Two 3 mm plates form the body of a spraying drone. Spacers hold them apart along the edges and beside a deck opening. One spacer design should serve every place.

- Distance between the plates: 40 mm.
- An M3 screw enters from each plate, on the spacer's axis, and reaches up to 5 mm into it.
- At the edges, 2 mm cover panels are screwed on from the side with M3 × 8 screws, 8 mm above and below mid-height.
- At the battery doors, a latch pawl hooks behind the spacer. With the craft stood on end, a 2 kg pack hangs on two of them, so each holds 10 N.
- Wet, with fertiliser in the air.
- 2,400 a year, 12 for each craft.

At 2,400 a year the best spacer is one that is nearly finished when it leaves the saw. I use 10 × 10 mm 6061-T6 bar, cut to 40 mm, then drilled and tapped in a jig and anodised.

Square bar gives a flat face for a panel to bear on and a flat back for the latch pawl. A round spacer would offer both only a line.

The end threads are M3, 6 mm deep, for the 5 mm that the screws reach. Their drill points end 8.3 mm from the end. The cross threads lie 12 mm from the end and begin at 10.5 mm, so over 2 mm of metal stays between the holes. The cross threads run right through, so a panel can go on either side and the post has no wrong way up. The 10 N from a latch is negligible for this section.

The model, in OpenSCAD:

```openscad
// Post. Edge spacer between the plates, tapped for them and for a panel.

$fn = 96;

BODY_GAP = 40;
POST = 10;
POST_PITCH = 16;
POST_TAP = 6;
eps = 0.01;

// Height of a 118 degree drill point over a step of d in diameter.
function cone(d) = d / 2 / tan(59);

// A blind thread down from z = 0, over a core hole that is some pitches deeper.
module tapped_hole(d, pitch, depth, spare = 3) {
    core = d - pitch;
    floor_z = -depth - spare * pitch;
    rotate_extrude()
        polygon([
            [0, floor_z - cone(core)],
            [core / 2, floor_z],
            [core / 2, -depth],
            [d / 2, -depth],
            [d / 2, eps],
            [0, eps]
        ]);
}

difference() {
    cube([POST, POST, BODY_GAP], center = true);
    for (turn = [0, 180])
        rotate([turn, 0, 0])
            translate([0, 0, BODY_GAP / 2])
                tapped_hole(3, 0.5, POST_TAP);
    for (z = [POST_PITCH / 2, -POST_PITCH / 2])
        translate([0, 0, z])
            rotate([90, 0, 0])
                cylinder(r = 1.5, h = POST + 2 * eps, center = true);
}
```
